Middle piece of a robot's camera mast, between a leaning lower plate and the block that holds the optics. One a year, indoors.

Coordinates: y behind the wheel axle, z above the floor. The left face is the datum across.
- Lower plate: 12 thick, flat against the left face up to z 640. M6 screws come through it at (319, 598) and (319, 564).
- Optics block: rests on the top at z 788 and against the front edge at y 266, with M4 screws into that edge at z 780 and 742.
- Display bracket: on the left face, M5 at (289, 728) and (289, 672).
- A camera head turns about a vertical axis at y 200, 84 mm to the right of the left face. Control lets it pan 90 degrees and tilt 30 degrees each way, both at once. It sweeps a radius of 112 at z 552 to 580 with the cradle level and up to 114.5 with it tilted up, then 119 up to z 630, and 97 above z 650.

A hand may push the mast with 50 N in any direction at its top, z 1,222.

The weak direction is sideways, across the plate. At the upper M6 hole the push has a lever of 624 mm, so 31 N·m bend a section 24.5 mm wide less the 6 mm hole. In 10 mm plate that gives 31,200/308 = 101 MPa, well under half of what 6061-T6 yields at. So I keep the plate 10 mm thick and nowhere under 24 mm wide.

Ten millimetres also give the M6 and M5 screws full threads, and leave 3 mm on each side of the M4 threads in the front edge.

The outline follows the head. Above z 650 the front edge can stand at y 266, 99 mm from the turning axis. Below that it steps back to about y 305. A short nose at the foot comes forward again to y 295. A nose at y 286 clears the level cradle by 1.6 mm, but not the tilted one: at 7 degrees up the cradle's corner swings at 114.1 mm, such a nose stands 113.5 mm from the axis, and they strike by 0.7 mm. At y 295 it stands 120.4 mm from the axis, outside the 119 mm that the cradle reaches at any tilt. Large radii ease both steps.

I mill it from plate in one clamping and tap the edge in a jig.

The part in FreeCAD (millimetres):

```python
"""Upright. Nowhere under 24 wide. x = 0 is the right face; the left face, the datum across, lies at x = 10."""

import math

import FreeCAD as App
import Part
from FreeCAD import Vector

LEFT = Vector(1, 0, 0)
FRONT = Vector(0, -1, 0)
PITCH = {2: 0.4, 3: 0.5, 4: 0.7, 5: 0.8, 6: 1.0, 8: 1.25, 10: 1.5}
upright_t = 10
upright_front, upright_back, upright_top = 266, 296, 788
spine_back = 332
spine_screws = [(319, 598), (319, 564)]
apron_screws = [-8, -46]
knob_at, bracket_screw_at = (289, 728), (289, 672)


def outline(points):
    """A polygon of (y, z) or (y, z, corner radius)."""
    corners = [Vector(0, p[0], p[1]) for p in points]
    bends = []
    for i, p in enumerate(points):
        corner = corners[i]
        if len(p) == 2:
            bends.append((corner, None, corner))
            continue
        r = p[2]
        back = (corners[i - 1] - corner).normalize()
        ahead = (corners[(i + 1) % len(corners)] - corner).normalize()
        half = back.getAngle(ahead) / 2
        inward = (back + ahead).normalize()
        start = corner + back * (r / math.tan(half))
        middle = corner + inward * (r / math.sin(half) - r)
        end = corner + ahead * (r / math.tan(half))
        bends.append((start, middle, end))
    edges = []
    for i, (start, middle, end) in enumerate(bends):
        edges.append(Part.LineSegment(bends[i - 1][2], start).toShape())
        if middle is not None:
            edges.append(Part.Arc(start, middle, end).toShape())
    return Part.Face(Part.Wire(edges))


def drilled(part, places, way, d, depth):
    """Holes from places on the face that looks toward way."""
    for place in places:
        part = part.cut(Part.makeCylinder(d / 2, depth, place, way * -1))
    return part


def tapped(part, places, way, d, depth):
    """A blind thread, and the tap drill's three pitches beyond it."""
    part = drilled(part, places, way, d, depth)
    return drilled(part, places, way, d - PITCH[d], depth + 3 * PITCH[d])


side = [(upright_front, upright_top), (upright_front, 650, 3), (304, 640, 26), (306, 584, 12), (295, 580, 2), (295, 552, 4), (spine_back - 2, 552, 4),
        (spine_back - 2, 652, 8), (upright_back, 668, 16), (upright_back, upright_top)]  # the nose at y 295 clears the cradle at every tilt
upright = outline(side).extrude(Vector(upright_t, 0, 0))
upright = drilled(upright, [Vector(upright_t, y, z) for y, z in spine_screws], LEFT, 6, upright_t)
upright = drilled(upright, [Vector(upright_t, y, z) for y, z in (knob_at, bracket_screw_at)], LEFT, 5, upright_t)
upright = tapped(upright, [Vector(upright_t / 2, upright_front, upright_top + z) for z in apron_screws], FRONT, 4, 11)

result = upright
Part.show(result)
```
